Please design the plate that closes the tail of a 1/16 model tank and carries its rear fittings. Datum: x rearward from the hull's end, y from the centreline (right positive), z above ground; mm.
- Hull: 132 wide, its end open from z 66 up. Fender tops at z 86 take one M3 screw each at x −6, y ±74.5.
- Tracks: |y| 71 to 111, reaching back to x 0.
- Grille: lies on an upper face from z 85, 26 high, leaning back 8 degrees. Its two bosses, 6 across and 4.4 long, pass through the plate at y ±38, 12 up the slope; each takes a screw from the front, which also clamps an eye that may pull 20 N.
- Lamps: 3 mm, y ±88, z 76.
- Slide switch: 20 x 9, 6 deep, 3 travel, at y −12, z 72; cover screws 36 apart. The cover's window fits round the switch's raised back and keeps it in place.
- Lamp board: one M3 at y 34, z 74.
- Smoke hoses: 3 bore, y −50 and −42, z 76.
- Mud flaps: two M2.5 each, 19 apart, about y ±91, z 61.

Width 226 at most; 3,000 a year; dust and knocks.

Nearly every neighbour wants its own boss, hole or pocket, so I die-cast the plate in aluminium A380 with 2 mm walls and drill and tap it afterwards.

The tracks shape it. Between y ±70 the wall steps forward to the hull's end. Outside that, the lamp boxes stay 3.5 mm behind it, clear of the links.

Two feet, about 10 mm wide and 3 mm thick, lie on the fenders and take the screws from above. A pair of ribs ties each foot to the upright wall.

Pads 2.5 mm thick back the upper panel where the eyes are clamped. The switch sits between two posts 6 mm long, equal to its depth, so a flat cover holds it. The hoses push onto two cast nipples 8 mm long, which taper from 4.4 to 4 mm and stretch the 3 mm bore. Their 2.2 mm holes carry the smoke through. Three tow lugs and four pegs are cast on the outside.

The model, in CadQuery:

```python
"""Rear plate. The hull's end, x = 0 in the brief, lies at x = 229 here; y and z are the brief's."""

from math import cos, radians, sin
import cadquery as cq

SIDES = (-1, 1)
DOWN = (0, 0, -1)
REAR = (1, 0, 0)
COARSE = {2.5: 0.45, 3: 0.5}
track_y = 91
track_half = 20
wall = 2
hull_y = 66
tail_x = 229
fender_y = 113
fender_top = 86
fender_screw_y = 74.5
rear_wall_x, rear_base_x, rear_back_x, lamp_box_x, rear_edge = tail_x + wall, 236.5, 238.5, 232.5, track_y - track_half - 1
panel = cq.Plane(origin=(239.5, 0, 85), xDir=(0, 1, 0), normal=(cos(radians(8)), 0, -sin(radians(8))))
panel_height = 26
hook_y = 38
hook_v = 12
hook_pad = 2.5
rear_peg_ys = (17, 33)
rear_screw_x, rear_foot, lamp_y, lamp_z, nipple_ys, nipple_z, nipple_x = 223, 3, 88, 76, (-50, -42), 76, 221
holder_x = 235.5
flap_screw_z = 61
flap_screws = 19
switch_y = -12
switch_z = 72
switch_posts = 36
switch_x = 223
switch_travel = 3
lamp_board_at = (226, 27, 74)
lamp_board_hole = (-7, 0)


def across(x):
    """The workplane across the hull at x, with y and z as its axes."""
    return cq.Workplane("YZ", origin=(x, 0, 0))


def bar(start, end):
    """A loft between two rectangles, each given as (x, (y, z), size)."""
    (x0, (y0, z0), size0), (x1, (y1, z1), size1) = start, end
    return (
        across(x0).center(y0, z0).rect(*size0)
        .workplane(offset=x1 - x0).center(y1 - y0, z1 - z0).rect(*size1)
        .loft(combine=True)
    )


def hole(at, along, d, depth, mouth=None):
    """The room that a hole takes."""
    r = d / 2
    points = [(0, -0.5), *(mouth or [(r, -0.5)]), (r, depth), (0, depth + 0.6 * r)]
    room = cq.Workplane("XZ").polyline(points).close().revolve(360, (0, 0, 0), (0, 1, 0))
    return cq.Workplane(obj=room.val().moved(cq.Plane(origin=at, normal=along).location))


def tapped(at, along, size, depth):
    d = round(size - COARSE[size], 2)
    mouth = [(size / 2, -0.5), (size / 2, depth), (d / 2, depth)]
    return hole(at, along, d, depth + 2 * COARSE[size], mouth)


def rear_plate_holes():
    holes = [hole((rear_screw_x, s * fender_screw_y, fender_top + rear_foot + 0.1), DOWN, 3.4, 5) for s in SIDES]
    holes += [hole(panel.toWorldCoords((s * hook_y, hook_v, wall)), panel.zDir * -1, 6.2, 6) for s in SIDES]
    holes += [hole((nipple_x, y, nipple_z), REAR, 2.2, 11) for y in nipple_ys]
    holes += [tapped((holder_x, s * track_y + way * flap_screws / 2, flap_screw_z), REAR, 2.5, 4) for s in SIDES for way in (-1, 1)]
    holes += [tapped((switch_x, switch_y + way * switch_posts / 2, switch_z), REAR, 3, 9) for way in (-1, 1)]
    return holes + [tapped((lamp_board_at[0], lamp_board_at[1] - lamp_board_hole[0], lamp_board_at[2]), REAR, 3, 6)]


def rear_recess():
    """Between the lamp boxes the plate steps forward to the tub; the recess is open below."""
    return bar(
        (rear_back_x, (0, 70), (2 * rear_edge - 3.4, 26.4)),
        (rear_wall_x, (0, 70), (2 * hull_y - 2.6, 23)),
    )


def make_rear_plate():
    edge = rear_edge
    plate = (
        across(rear_base_x)
        .polyline([(-fender_y, 55), (-edge, 55), (-edge, 60), (edge, 60), (edge, 55), (fender_y, 55), (fender_y, 85), (-fender_y, 85)])
        .close()
        .extrude(wall)
    )
    plate = plate.union(
        cq.Workplane("XZ")
        .polyline([(rear_base_x, 83.4), (rear_back_x, 83.4), (241.3, 83.7), (241.7, 86), (239.5, 86)])
        .close()
        .extrude(fender_y, both=True)
    )
    plate = plate.union(cq.Workplane(panel).center(0, panel_height / 2).rect(2 * fender_y, panel_height).extrude(wall))
    for s in SIDES:
        plate = plate.union(
            cq.Workplane(panel).center(s * (fender_y - 0.9), panel_height / 2 - 0.5).rect(1.8, panel_height + 1).extrude(-2.5)
        )
    plate = plate.union(bar((rear_base_x, (0, 72.5), (2 * edge, 25)), (tail_x, (0, 73), (2 * hull_y, 20))))
    plate = plate.cut(rear_recess())

    for s in SIDES:
        middle, width = s * (edge + 1 + fender_y) / 2, fender_y - edge - 1
        # lamp box
        plate = plate.union(across(rear_base_x).center(middle, 75.5).rect(width, 15).extrude(lamp_box_x - rear_base_x, taper=2))
        plate = plate.cut(across(lamp_box_x).center(middle, 75.5).rect(width - 3.4, 11.6).extrude(rear_base_x - lamp_box_x, taper=3))
        # flap holder
        plate = plate.union(across(rear_base_x).center(middle, 61.2).rect(width, 12.4).extrude(holder_x - rear_base_x))
        plate = plate.union(across(holder_x).center(s * (fender_y - 0.6), 61.2).rect(1.2, 12.4).extrude(-2.5))
        # foot on the fender
        foot_at = (s * fender_screw_y, fender_top + rear_foot / 2)
        foot = bar((216, foot_at, (9.6, rear_foot - 0.2)), (241, foot_at, (10.6, rear_foot + 0.3)))
        plate = plate.union(foot.faces("<X").edges("|Z").fillet(3.5))
        for y in (-4, 4):
            start, end = (
                (x, (s * fender_screw_y + y, fender_top + rear_foot - 0.7 + h / 2), (t, h))
                for x, t, h in ((229, 1.2, 0.4), (241.5, 1.7, 8.2))
            )
            plate = plate.union(bar(start, end))
        plate = plate.union(cq.Workplane(panel).center(s * hook_y, hook_v).circle(13 / 2).extrude(-hook_pad, taper=15))
        plate = plate.cut(across(rear_base_x - 1).center(s * lamp_y, lamp_z).circle(3.1 / 2).extrude(wall + 2))

    # for the smoke hoses
    for y in nipple_ys:
        plate = plate.union(across(tail_x).center(y, nipple_z).circle(4.4 / 2).extrude(nipple_x - tail_x, taper=1.5))
    for way in (-1, 1):
        plate = plate.union(
            across(tail_x).center(switch_y + way * switch_posts / 2, switch_z).circle(6.6 / 2).extrude(switch_x - tail_x, taper=2)
        )
    plate = plate.union(
        across(tail_x)
        .center(lamp_board_at[1] - lamp_board_hole[0], lamp_board_at[2])
        .circle(6.4 / 2)
        .extrude(lamp_board_at[0] - tail_x, taper=2)
    )
    plate = plate.cut(
        across(tail_x).center(switch_y + switch_travel / 2, switch_z).rect(4.8 + switch_travel, 4.8).extrude(wall)
    )

    for y, reach, thick in ((-57, 8, 2.6), (0, 9, 4), (57, 8, 2.6)):  # tow lugs
        plate = plate.union(bar((rear_wall_x - 0.5, (y, 69), (thick + 0.7, 7)), (rear_wall_x + reach, (y, 69), (thick, 4))))
    for y in (s * y for s in SIDES for y in rear_peg_ys):  # pegs for the spare links and cables
        plate = plate.union(bar((rear_wall_x - 0.5, (y, 67), (2.4, 4)), (rear_wall_x + 4.5, (y, 67), (1.8, 2.6))))

    for room in rear_plate_holes():
        plate = plate.cut(room)
    return plate


result = make_rear_plate()
```
